A hollow joint actuator passes its wires through the middle. This part lines that passage and turns with the output, while the motor shaft spins round it at up to about 3,350 rpm.

Heights are from the output face, z = 0, negative into the actuator.

- Output flange and gear carrier: 15 mm bores between z = -20.5 and 0. The part is held here.
- Spinning parts: 16 mm bores between z = -59.5 and -21. No contact.
- Encoder magnet: a ring of 15 mm bore, 1.4 mm long, magnetised across its diameter. The part carries it with its rear face at z = -61.3, and must not disturb its field.
- Circuit board: face at z = -62.5. A nylon bush lines its wire hole, with a lip that stands up to z = -61.7. No contact with either.
- Wires: at most eight of 3 mm and four of about 1.3 mm. They lie loose and twist by up to half a turn.
- Load: wire drag only.
- Quantity: 900 a year.

The tube has to fit inside a 16 mm spinning bore and leave the wires as much room as possible. I turn it from aluminium tube. Steel would draw the magnet's field away from its sensor.

The outside is 14.94 mm. That leaves 0.06 mm for adhesive in the 15 mm bores and about 0.5 mm all round to the spinning parts. The bore is 13 mm. Eight 3 mm wires pack into a circle of about 10 mm, so the fullest bundle still has room to twist. The wall of just under 1 mm is enough, because the tube carries only wire drag.

It is 61.3 mm long, from the output face to the magnet's rear face, so it ends 1.2 mm short of the board and 0.4 mm short of the bush's lip. Both mouths of the bore have 0.5 mm chamfers where wires rub. The outer edges have 0.2 mm, which helps the tube and the magnet ring slide together.

The part in CadQuery (millimetres):

```python
"""Large cable tube."""

import cadquery as cq

length = 74
tube = (13, 15)  # cable tube: bore, outside
SHIELD_RIM = 1.5
BOARD_GAP = 2.5
COVER_HEIGHT = 14
ENCODER_GAP = 1.2
GLUE = 0.06
LEAD = 0.5

back = COVER_HEIGHT + SHIELD_RIM - length
board = back - SHIELD_RIM - BOARD_GAP
bore, outside, end = tube[0] / 2, (tube[1] - GLUE) / 2, board + ENCODER_GAP

result = (
    cq.Workplane("XY")
    .circle(outside)
    .circle(bore)
    .extrude(end)
    .faces("|Z")
    .edges(cq.selectors.RadiusNthSelector(0))
    .chamfer(LEAD)
    .faces("|Z")
    .edges(cq.selectors.RadiusNthSelector(-1))
    .chamfer(0.2)
)
```
